The drive wheels of an indoor robot need a tyre that grips tiles, wood and short carpet, and that can be replaced without changing the wheel.

- Rim: 138 mm across at its middle, barely tapering to both edges, 45 mm wide.
- The rim carries two rows of eight lugs, each 8 mm wide and 1.5 mm high, running from the middle to one edge. The rows are staggered by half a pitch.
- Axle height above the floor: 75 mm.
- Load 110 N; drive torque up to 3.8 N m both ways; some side load in turns.
- The tyre must neither creep round the rim nor walk off it.
- Quantity: 2,000 a year, two for each robot.

Grip decides the material: natural rubber, moulded by itself and stretched on, so a worn tyre comes off the rim.

The tyre is 150 mm across and as wide as the rim. Its bore is 137 mm, 1 mm under the rim, so it sits with 0.7 % of stretch. Passing the lugs takes 141 / 137, about 3 %, which rubber gives easily.

Grooves in the bore match the lugs. At full torque they share 3.8 / 0.069 = 55 N, about 3.4 N each, so the tyre needs no glue. Each groove ends at the middle, and the two rows face opposite ways, so the tyre is held against walking off on either side. Each half of the mould forms one row.

Over the lugs 4.5 mm of rubber remains. The outer edges are rounded to 3 mm.

CAD program (CadQuery, mm):

```python
"""Tyre. z runs outward along the axle; the rim lies from z = 6 to z = 51, its middle at 28.5."""

import cadquery as cq

RIB_DRAFT = 0.6
WHEEL_D = 150
WHEEL_W = 45
WHEEL_X = 131
TREAD = 6
ARM_X = 125
RIM_IN = WHEEL_X - ARM_X
RIM_OUT = WHEEL_X + WHEEL_W - ARM_X
RIM_R = WHEEL_D / 2 - TREAD
LUGS, LUG_W, LUG_H, TYRE_STRETCH = 8, 8, 1.5, 0.5  # the tyre is stretched on over the rim's lugs
RIM_MID = (RIM_IN + RIM_OUT) / 2


def rim_lugs():
    """Two staggered rows, from the rim's middle to either edge: they drive the tyre, and hold it both ways."""
    row = (
        cq.Workplane("XY", origin=(0, 0, RIM_MID))
        .polarArray(RIM_R, 90 / LUGS, 360, LUGS)
        .rect(2 * LUG_H, LUG_W)
        .extrude(WHEEL_W / 2, taper=RIB_DRAFT)
    )
    return row.union(row.rotate((0, 0, RIM_MID), (1, 0, RIM_MID), 180))


tyre = (
    cq.Workplane("XY", origin=(0, 0, RIM_IN))
    .circle(WHEEL_D / 2)
    .circle(RIM_R - TYRE_STRETCH)
    .extrude(RIM_OUT - RIM_IN)
    .edges("%CIRCLE")
    .edges(cq.selectors.RadiusNthSelector(-1))
    .fillet(3)
    .cut(rim_lugs())
)

result = tyre
```
